Design the fixed inner length of a folding drone arm, between the hub's clamps and the hinge. Distances are from the hub's centre along the arm.

- Two clamps with 30 mm seats, each 7 mm wide, are centred at 129 and 170 mm.
- At 129 mm an M3 screw from above and one from below enter the tube by 1.5 mm to locate it.
- The hinge socket has a 30.1 mm bore that begins at 273 mm and ends at a shoulder at 302.5 mm. An M3 screw from above locates the tube at 292 mm.
- Two 4.5 mm power leads and a 3 mm signal lead run inside.
- Worst load: 142 N upward at the rotor, 770 mm out.
- Outdoors, with spray drift. 1,200 a year; no carbon fibre.

Bending is worst where the tube leaves the outer clamp, at 173.5 mm: 142 × 0.597 = 85 N·m. A 30 mm tube with a 1 mm wall has a section modulus of 639 mm³, so the stress is 133 MPa. 7075-T6 yields near 500 MPa, which leaves room for dents and fatigue, and the 28 mm bore takes the leads easily.

The tube is 180.5 mm long. It starts at 122 mm, 3.5 mm inboard of the first clamp's face, and ends on the socket's shoulder.

Holes are kept away from the worst section. One 3.3 mm hole goes through both walls 7 mm from the inner end, at the inner clamp, where the moment has almost run out. The other pierces only the top wall, 170 mm along, inside the socket.

Stock tube is sawn to length, cross-drilled, given a conversion coat and painted against the spray. The outer 30 mm is masked from the paint: the socket leaves only 0.05 mm a side, which a coat of paint would fill.

The model, in build123d:

```python
"""Inner tube, along x. x = 0 is its inner end, 122 mm from the hub's centre; +z is up."""

from build123d import *

CLAMP_RADII = (129, 170)
TUBE_D = 30
TUBE_WALL = 1
HINGE_R = 319
ROOT_R = 122
ROOT_SEAT = 16.5
ROOT_KEY_X = -27
INNER_TUBE_L = HINGE_R - ROOT_SEAT - ROOT_R
X = Vector(1, 0, 0)
Z = Vector(0, 0, 1)


def rod(at, way, d, length, mode=Mode.ADD):
    add(Solid.make_cylinder(d / 2, length, Plane(Vector(at), z_dir=way)), mode=mode)


def bore(at, way, d, depth, lead_in=0):
    """A flat-bottomed or through hole from the face at `at`."""
    rod(at, way, d, depth, Mode.SUBTRACT)
    if lead_in:
        add(Solid.make_cone(d / 2 + lead_in, d / 2, lead_in, Plane(Vector(at), z_dir=way)), mode=Mode.SUBTRACT)


KEY_HOLE = 3.3
INNER_TUBE_HOLES = [(CLAMP_RADII[0] - ROOT_R, Z, KEY_HOLE, True), (HINGE_R + ROOT_KEY_X - ROOT_R, Z, KEY_HOLE, False)]
d = TUBE_D
wall_thickness = TUBE_WALL
length = INNER_TUBE_L
holes = INNER_TUBE_HOLES

with BuildPart() as piece:
    with BuildSketch(Plane.YZ):
        Circle(d / 2)
        Circle(d / 2 - wall_thickness, mode=Mode.SUBTRACT)
    extrude(amount=length)
    for x, way, size, both in holes:
        bore(X * x + way * d, -way, size, 2 * d if both else d)

result = piece.part
```
